At each end of an aircraft's tailplane, this fixed piece continues the trailing edge between the moving elevator and the tip. The elevator is sawn from hollow PVC profile: a 20 mm nose radius round the hinge line, flat flanks, a 1.5 mm edge radius 142 mm further aft, and two ports for 3.9 mm screws 55 mm behind the hinge line, 8.6 mm above and below it. The tip plate's inner face stands 727 mm from the aircraft's middle and has holes matching those ports. Within the profile's height, elevator hardware reaches 557 mm, and a 1.5 mm cap will close the stub's inner end. The elevator's hinge rod is drawn out through one of the tip plates, so the stub must come off. Twelve a year.

The stub must line up with the elevator, so I cut it from the same PVC profile. The contour then matches without fitting, and a short length left over from an elevator is enough.

Its length is 163.5 mm. With the cap on, the inner end stands 562 mm from the middle, which leaves 5 mm to the elevator's screw heads.

The profile's two ports take tapping screws through the tip plate, so nothing has to be drilled in the stub. Two screws hold it, and no glue. With them out, the stub comes away aft and clears the way for the hinge rod.

It carries only the air load on its own small area, so the hollow section needs no ribs or filling. The saw cuts both ends square, because one seats on the plate and the other takes the cap.

The model, in build123d:

```python
"""Tailplane stub. z runs along the hinge line from the tip plate's inner face toward the aircraft's middle, x aft."""

import math
from build123d import *

Z = Vector(0, 0, 1)
LOW = (Align.CENTER, Align.CENTER, Align.MIN)
NOSE_R, EDGE_R, WEDGE, PROFILE_WALL = 20, 1.5, 7.5, 1.8
EDGE_X = (NOSE_R - EDGE_R) / math.sin(math.radians(WEDGE))
PORTS = ((55, 8.6), (55, -8.6))  # screw ports, for the screws through the tip plate
HINGE_ROD_D = 8
ELEVATOR_L = 1100
CAP_T = 1.5
TAIL_HALF = 727
STUB_L = TAIL_HALF - ELEVATOR_L / 2 - 12 - CAP_T


def way(degrees):
    return Vector(math.cos(math.radians(degrees)), math.sin(math.radians(degrees)))


def on(point, out=Z, across=None):
    """A place whose z points out of the face."""
    return Location(Plane(Vector(point), x_dir=across, z_dir=out))


def window(x0, x1, y0, y1, radius=0):
    with BuildSketch() as sketch:
        with Locations(((x0 + x1) / 2, (y0 + y1) / 2)):
            RectangleRounded(x1 - x0, y1 - y0, radius) if radius else Rectangle(x1 - x0, y1 - y0)
    return sketch.face()


def disc(x, y, radius):
    return Face(Wire.make_circle(radius, Plane((x, y, 0))))


def lever(a, radius_a, b, radius_b):
    """Two circles and the tangents between them."""
    a, b = Vector(a), Vector(b)
    along = math.degrees(math.atan2((b - a).Y, (b - a).X))
    side = math.degrees(math.acos((radius_a - radius_b) / (b - a).length))
    p = [c + way(along + turn) * r for c, r, turn in ((a, radius_a, side), (a, radius_a, 180), (a, radius_a, -side), (b, radius_b, -side), (b, radius_b, 0), (b, radius_b, side))]
    return Face(Wire([Edge.make_three_point_arc(*p[:3]), Edge.make_line(p[2], p[3]), Edge.make_three_point_arc(*p[3:]), Edge.make_line(p[5], p[0])]))


def pull(section, plane, start, end, mode=Mode.ADD):
    """Extrudes a section that lies in the plane from start to end along its normal."""
    return extrude([plane.offset(start) * face for face in section.faces()], amount=end - start, dir=plane.z_dir, mode=mode)


def drill(points, out, diameter, depth, pointed=False):
    with Locations(*(on(p, out) for p in points)):
        Cylinder(diameter / 2, depth, align=(Align.CENTER, Align.CENTER, Align.MAX), mode=Mode.SUBTRACT)
    if pointed:
        with Locations(*(on(Vector(p) - out * depth, -out) for p in points)):
            Cone(diameter / 2, 0, 0.3 * diameter, align=LOW, mode=Mode.SUBTRACT)


def at_z(points, z):
    return [(x, y, z) for x, y in points]


def control_outline():
    return lever((0, 0), NOSE_R, (EDGE_X, 0), EDGE_R)


def control_void(gap=0):
    inner = NOSE_R - PROFILE_WALL
    return lever((0, 0), inner - gap, ((inner - 1.6) / way(WEDGE).Y, 0), 1.6 - gap)


def control_profile():
    """One void, with an open channel for the hinge rod and two open screw ports."""
    void = control_void() - disc(0, 0, 6.2) - window(-NOSE_R, 0, -1.2, 1.2)
    void += disc(0, 0, HINGE_ROD_D / 2 + 0.05) + window(0, 8, -1.6, 1.6)
    for x, y in PORTS:
        void = void - disc(x, y, 3.7) + disc(x, y, 1.65) + window(x - 0.8, x + 0.8, *sorted((y, 0)))
    return (control_outline() - void).face()


section = control_profile()
thickness = STUB_L
holes = ()

with BuildPart() as part:
    pull(section, Plane.XY, 0, thickness)
    for points, diameter in holes:
        drill(at_z(points, thickness), Z, diameter, thickness)

result = part.part
```
